- The middle section of a servo motor's body: it holds the stator stack and carries its heat and torque outward.
- Datum: front face and shaft axis.
- Stack: Ø112 x 50 mm, from 4 to 54 behind the datum. It must stop against something at its front.
- Front casting: 126 mm square, with a Ø109.97 pilot 3.5 long that enters this part.
- Rear casting: meets it at 50 behind the datum, and is centred by the end of the stack, which stands out 4 there.
- Four M5 tie screws pass right through at radius 62.5, at 59° and every 90°.
- One Ø4 x 10 dowel at each end, radius 62.5 at 31°, standing out 4.
- Mounting bolts on Ø130, on the diagonals, are tightened from behind with a key that passes this part.
- Torque 18 N m at peak; coolant splash outside.
- 20,000 a year; longer motors will follow.

The section is the same from end to end, and longer versions are expected, so an extrusion in 6063-T6 fits: a new length is a new saw cut. The four Ø6 tie screw channels come with the profile and need no deep drilling.

The corners are hollowed to leave the mounting bolts' key a straight path. That leaves 4 mm of wall outside the stack there, against 7 mm at the flats.

The stack is bonded into a Ø112.06 bore, which leaves 0.03 mm a side for the adhesive. Over about 43 mm of length, 18 N m shears it by only 0.02 MPa. Heat is the harder load: from 20 to 100 °C the aluminium grows 0.05 mm a side more than the steel, which would tear a bond that had set cold. So the adhesive must be an epoxy cured at 100 °C; the housing then presses on it when cold. A 4 mm shoulder, bored to Ø110, stops the stack and also receives the front casting's pilot. Shoulder and stack bore are cut in one clamping, so the stack follows the pilot. The dowel holes are 7 deep for the 6 mm that is pressed in.

The model, in OpenSCAD:

```openscad
// Stator housing.

$fn = 96;

HALF = 63;  // half the width over the flats
FLANK = 39.5;  // where the hollowed corners begin
LOBE_R = 6;
HOLLOW_R = 10;
DRILL_POINT = 140;
NOSE_R = 0.4;
REAM_STOCK = 0.2;
REAM_SHORT = 0.6;
LEAD_IN = 0.5;
SMALL_LEAD_IN = 0.3;
BODY_L = 50;
SHOULDER_L = 4;
FLANGE_SCREW_A = [62.5, 31];
TIE = [62.5, 59];  // radius, angle
HOUSING_BORE = 112.06;
SHOULDER_BORE = 110;
TIE_CHANNEL_D = 6;
// one in each joint, which only clocks it
DOWEL = FLANGE_SCREW_A;
DOWEL_D = 4;
DOWEL_L = 10;
DOWEL_OUT = 4;
eps = 0.01;

function polar(radius, degrees) = [radius * cos(degrees), radius * sin(degrees)];

function pattern(radius, first, count) = [for (k = [0 : count - 1]) polar(radius, first + 360 / count * k)];

function point_length(d) = d / 2 / tan(DRILL_POINT / 2);

TIE_SCREWS = pattern(TIE[0], TIE[1], 4);
DOWEL_AT = polar(DOWEL[0], DOWEL[1]);
DOWEL_PRESS = [DOWEL_D - 0.02, DOWEL_L - DOWEL_OUT + 1];  // diameter, depth

// Reamed to that depth, in a hole that is drilled a little deeper.
module dowel_hole(d, depth) {
    drill = DOWEL_D - REAM_STOCK;
    drilled = depth + REAM_SHORT;
    rotate_extrude()
        polygon([
            [0, eps],
            [d / 2 + SMALL_LEAD_IN, eps],
            [d / 2 + SMALL_LEAD_IN, 0],
            [d / 2, -SMALL_LEAD_IN],
            [d / 2, -depth],
            [drill / 2, -depth],
            [drill / 2, -drilled],
            [0, -drilled - point_length(drill)]
        ]);
}

// The body's section: a square with hollowed corners.
module body_section() {
    offset(r = LOBE_R)
        offset(r = -LOBE_R - HOLLOW_R)
            offset(delta = HOLLOW_R)
                union() {
                    square([2 * HALF, 2 * FLANK], center = true);
                    square([2 * FLANK, 2 * HALF], center = true);
                }
}

// The bore and its shoulder, along z from the front face.
module housing_bore() {
    rotate_extrude($fn = 360)
        polygon(concat(
            [
                [0, BODY_L + eps],
                [HOUSING_BORE / 2 + SMALL_LEAD_IN, BODY_L + eps],
                [HOUSING_BORE / 2 + SMALL_LEAD_IN, BODY_L],
                [HOUSING_BORE / 2, BODY_L - 0.6],
                [HOUSING_BORE / 2, SHOULDER_L + 2.5],
                [HOUSING_BORE / 2 + NOSE_R, SHOULDER_L + 1]
            ],
            [for (a = [0 : 7.5 : 90])
                [HOUSING_BORE / 2 + NOSE_R * cos(a), SHOULDER_L + NOSE_R - NOSE_R * sin(a)]],
            [
                [SHOULDER_BORE / 2, SHOULDER_L],
                [SHOULDER_BORE / 2, LEAD_IN],
                [SHOULDER_BORE / 2 + LEAD_IN, 0],
                [SHOULDER_BORE / 2 + LEAD_IN, -eps],
                [0, -eps]
            ]
        ));
}

module stator_housing() {
    difference() {
        translate([0, BODY_L, 0])
            rotate([90, 0, 0])
                linear_extrude(BODY_L)
                    difference() {
                        body_section();
                        for (p = TIE_SCREWS)
                            translate(p)
                                circle(d = TIE_CHANNEL_D);
                    }

        // bore, register and dowel holes
        rotate([-90, 0, 0])
            housing_bore();
        translate([DOWEL_AT[0], 0, DOWEL_AT[1]])
            rotate([90, 0, 0])
                dowel_hole(DOWEL_PRESS[0], DOWEL_PRESS[1]);
        translate([DOWEL_AT[0], BODY_L, DOWEL_AT[1]])
            rotate([-90, 0, 0])
                dowel_hole(DOWEL_PRESS[0], DOWEL_PRESS[1]);
    }
}

stator_housing();
```
